Design the wheel that steps 8 mm carrier tape through one lane of a feeder: 20 steps of 4 mm a second, repeating within ±0.05 mm. Distances across are from the pins' middle plane.

- Tape: 1.5 mm holes at 4 mm pitch, up to 1.1 mm thick; its underside passes 20 mm from the axis. It pulls back with 3.2 N.
- Axle: 5 mm, with two 5 x 8 x 2.5 ball bearings from 1.0 mm outboard to 4.5 mm inboard, 0.5 mm apart. A 9 mm boss on the frame holds the axle's outboard end; its face lies 1.5 mm outboard.
- Drive: bevel pinion, 12 teeth, module 0.4, shift +0.3, face 3 mm, at 750 rpm. Its axis crosses the axle's square, 3.5 mm inboard. The wheel turns at 112.5 rpm with 0.18 N m.
- Stop: a sprung 4 mm roller, 1.35 to 3.35 mm outboard, presses inward with 13.5 N. It must seat at every 2 mm of tape, with its centre 19.0 mm from the axis, and 112.5° round it from the pin that stands square to the tape at each 4 mm stop.

Room: 45 mm diameter, 3.2 mm outboard, 5 mm inboard. Quantity: 20,000 a year.

Pins, stop notches and bevel teeth belong on one body, because any joint between them would add error at the pocket. I mould it in 17-4PH, mill pins and notches in one set-up, and age-harden it against wear.

- **Pins:** 32 at 4 mm give a pitch radius of 20.4 mm, inside a 1.1 mm tape. They are 1.15 x 0.8 mm and taper to 0.4 mm at the tip, so that they roll out of the holes. One pin taking all 8.8 N, 0.55 mm above the rim, sees 8.8 × 0.55/0.176 = 27 MPa.
- **Notches:** 64, one for each 2 mm. The roller rests on two round crests, 0.13 mm clear of the floor. Their 20.6° slopes seat the wheel with 13.5 × tan 20.6° × 19 = 96 N mm, or 4.7 N at the tape, against 3.2 N.
- **Bevel ring:** 80 teeth for the speed, on the inboard face.
- **Bearings:** bonded in ground 8.02 mm seats. One lies against a land; the other stands 0.2 mm clear of it, so that the pair's play can be taken up.

CAD program (FreeCAD, mm):

```python
"""Far sprocket."""

import math
import FreeCAD as App
import Part
from FreeCAD import Vector

LANE = 5.25  # half the lane pitch
UP = Vector(0, 0, 1)
TAPE_W = 8
HOLE_EDGE = 1.75
HOLE_Y = HOLE_EDGE - TAPE_W / 2  # from the lane's middle


def polar(centre, radius, angle):
    """The place at a radius and angle from a centre."""
    a = math.radians(angle)
    return centre + Vector(radius * math.cos(a), radius * math.sin(a), 0)


PINS, RIM_R, PIN_TIP_R, PIN_T, PIN_W, PIN_TIP_W = 32, 20, 21.8, 0.8, 1.15, 0.4
PIN_TAPER_R, PIN_TAPER_BLEND, PIN_RELIEF_D = 20.6, 2, 1  # the pins roll freely in and out of a straight tape's holes
NOTCHES, NOTCH_R, NOTCH_D, CREST_R = 64, 17.2, 2, 0.35  # 2 mm of tape a notch
FEED_MODULE, FEED_RING_TEETH, PINION_TEETH, FEED_FACE = 0.4, 80, 12, 3
SHIFT, PRESSURE_ANGLE, FEED_THINNING = 0.3, 20, 0.04  # pinion and ring are both thinned
BEARING_D = 8
BEARING_W = 2.5
BEARING_SEAT = 8.02
BEARING_LAND = 0.3
SHIM_T = 0.5
BEARING_Z, RIM_Z = -1, PIN_T / 2  # the first bearing seat, and the rim's inner face
NOTCH_Z = (-2.8, -1)  # the notched ring's faces
FEED_ANGLE = -42
FEED_Y = -0.5


def nested(d):
    """From the sprocket's axis to the middle of a circle d across that lies on two crests."""
    crest = polar(Vector(), NOTCH_R - CREST_R, 180 / NOTCHES)
    return crest.x + math.sqrt((CREST_R + d / 2) ** 2 - crest.y ** 2)


def rounded(before, corner, after, radius):
    """The three-point arc that rounds a corner between two others."""
    a, b = (before - corner).normalize(), (after - corner).normalize()
    half = a.getAngle(b) / 2
    run = radius / math.tan(half)
    middle = (a + b).normalize() * (radius * (1 / math.sin(half) - 1))
    return [corner + a * run, corner + middle, corner + b * run]


def joined(turns):
    """A face from single points and three-point arcs with straight lines between them."""
    edges = []
    for turn, following in zip(turns, turns[1:] + turns[:1]):
        if len(turn) == 3:
            edges.append(Part.Arc(*turn).toShape())
        if (turn[-1] - following[0]).Length > 1e-6:
            edges.append(Part.LineSegment(turn[-1], following[0]).toShape())
    return Part.Face(Part.Wire(edges))


def around(turns, count):
    """Turns repeated round the Z axis."""
    places = [App.Rotation(UP, 360 * k / count) for k in range(count)]
    return [[place.multVec(p) for p in turn] for place in places for turn in turns]


def flank(m, teeth, shift, backlash):
    """(radius, half angle of the tooth) at the root and tip of the involute."""
    alpha, pitch = math.radians(PRESSURE_ANGLE), m * teeth / 2
    base, root, tip = pitch * math.cos(alpha), pitch - m * (1.25 - shift), pitch + m * (1 + shift)
    at_base = (m * (math.pi / 2 + 2 * shift * math.tan(alpha)) - backlash) / (2 * pitch) + math.tan(alpha) - alpha

    def half(radius):
        roll = math.acos(min(base / radius, 1))
        return math.degrees(at_base - math.tan(roll) + roll)

    return [(radius, half(radius)) for radius in (root, tip)]


def bevel_point(m, teeth, mate, rise):
    """(radius, z) on a bevel gear's back cone, `rise` above the pitch circle; the apex is the origin."""
    cone = math.atan2(teeth, mate)
    return (m * teeth / 2 + rise * math.cos(cone), -m * mate / 2 + rise * math.sin(cone))


def bevel_gap(m, teeth, mate, shift, backlash, inner, outer):
    """One tooth space of a straight bevel ring, on +x, between two fractions of the cone distance. Its flanks are flat."""
    cone = math.atan2(teeth, mate)
    virtual = teeth / math.cos(cone)
    root, tip = [polar(Vector(-m * virtual / 2, 0, 0), r, 180 / virtual - a) for r, a in flank(m, virtual, shift, backlash)]
    top = tip + (tip - root) * 0.2
    ray, outward = Vector(m * teeth / 2, 0, -m * mate / 2), Vector(math.cos(cone), 0, math.sin(cone))
    section = [ray + outward * x + Vector(0, y, 0) for x, y in ((top.x, top.y), (root.x, root.y), (root.x, -root.y), (top.x, -top.y))]
    first, second = [[p * k for p in section] for k in (inner, outer)]
    outlines = [first, second[::-1]]
    for i in range(4):
        j = (i + 1) % 4
        outlines.append([first[j], first[i], second[i], second[j]])
    faces = [Part.Face(Part.makePolygon(points + points[:1])) for points in outlines]
    return Part.makeSolid(Part.makeShell(faces))


def notched_ring():
    """The track of a pawl's roller: round notches between round crests, with a notch on +x."""
    notch, crest = Vector(nested(NOTCH_D), 0, 0), polar(Vector(), NOTCH_R - CREST_R, 180 / NOTCHES)
    blend, step = crest + (notch - crest).normalize() * CREST_R, 360 / NOTCHES
    r, half = blend.Length, math.degrees(math.atan2(blend.y, blend.x))
    arcs = [[(r, -half), (notch.x - NOTCH_D / 2, 0), (r, half)], [(r, half), (NOTCH_R, step / 2), (r, step - half)]]
    return joined(around([[polar(Vector(), radius, a) for radius, a in arc] for arc in arcs], NOTCHES))


def pin_wheel():
    """The rim's outline with its pins, one on +x, and a round relief on each side of a pin."""
    relief_r, step = PIN_RELIEF_D / 2, 360 / PINS
    aside = PIN_W / 2 + relief_r
    reach = math.hypot(RIM_R, aside)
    edge = math.degrees(math.atan2(aside, RIM_R) + math.acos((RIM_R ** 2 + reach ** 2 - relief_r ** 2) / (2 * RIM_R * reach)))
    foot, taper, tip = Vector(RIM_R, -PIN_W / 2, 0), Vector(PIN_TAPER_R, -PIN_W / 2, 0), Vector(PIN_TIP_R, -PIN_TIP_W / 2, 0)
    side = [
        [polar(Vector(), RIM_R, -edge), Vector(RIM_R - relief_r, -aside, 0), foot],
        rounded(foot, taper, tip, PIN_TAPER_BLEND),
        [tip],
    ]
    other = [[Vector(p.x, -p.y, 0) for p in turn[::-1]] for turn in side[::-1]]
    rim = [polar(Vector(), RIM_R, a) for a in (edge, step / 2, step - edge)]
    return joined(around(side + other + [rim], PINS))


def bearing_bore(z):
    """Two bearing seats, from the top down to z. The lower outer ring lies against the land; the upper is bonded where a weight on it takes up the pair's play."""
    seat, land = BEARING_SEAT / 2, BEARING_D / 2 - 0.4
    low, high = z + BEARING_W, z + BEARING_W + BEARING_LAND
    return [(seat, low + SHIM_T + BEARING_W), (seat, high), (land, high), (land, low), (seat, low), (seat, z)]


low, high = NOTCH_Z

# Hub and bevel ring. The pins lie at z = 0, and +z looks at the pinion.
apex = -(FEED_Y - LANE - HOLE_Y)
r, z = bevel_point(FEED_MODULE, FEED_RING_TEETH, PINION_TEETH, FEED_MODULE * (1 - SHIFT))
outer = FEED_MODULE * FEED_RING_TEETH / 2
inner = outer - FEED_FACE
# (radius, z), from the recess round the frame's boss to the hub
section = [(6.2, BEARING_Z), (6.5, low), (outer, low), (outer, apex + z * outer / r), (inner, apex + z * inner / r), (inner, RIM_Z)]
hub_foot, hub_top = Vector(5.8, 0, RIM_Z), Vector(5.6, 0, 4.5)
turns = [[Vector(x, 0, h)] for x, h in section]
turns += [rounded(Vector(inner, 0, RIM_Z), hub_foot, hub_top, 0.5), [hub_top]]
turns += [[Vector(x, 0, h)] for x, h in bearing_bore(BEARING_Z)]
hub = joined(turns).revolve(Vector(), UP, 360)

gap = bevel_gap(FEED_MODULE, FEED_RING_TEETH, PINION_TEETH, -SHIFT, FEED_THINNING, 0.79, 1.015)
gap.translate(Vector(0, 0, apex))
hub = hub.cut([gap.rotated(Vector(), UP, FEED_ANGLE + 360 * k / FEED_RING_TEETH) for k in range(FEED_RING_TEETH)])

# Rim with its pins, which are thinner than the rim
rim = pin_wheel().extrude(UP * (RIM_Z - high))
rim.translate(Vector(0, 0, high))
below = Vector(0, 0, low)
under_pins = Part.makeCylinder(PIN_TIP_R + 1, -PIN_T / 2 - low, below).cut(Part.makeCylinder(RIM_R, -PIN_T / 2 - low, below))
rim = rim.cut(under_pins).removeSplitter()

# Notched ring
notches = notched_ring().extrude(UP * (high - low))
notches.translate(below)

# Both rings end inside the bevel ring's blank
middle = Part.makeCylinder((inner + outer) / 2, RIM_Z - low + 2, Vector(0, 0, low - 1))
rings = notches.fuse(rim).cut(middle)

result = hub.fuse(rings).removeSplitter()
Part.show(result)
```
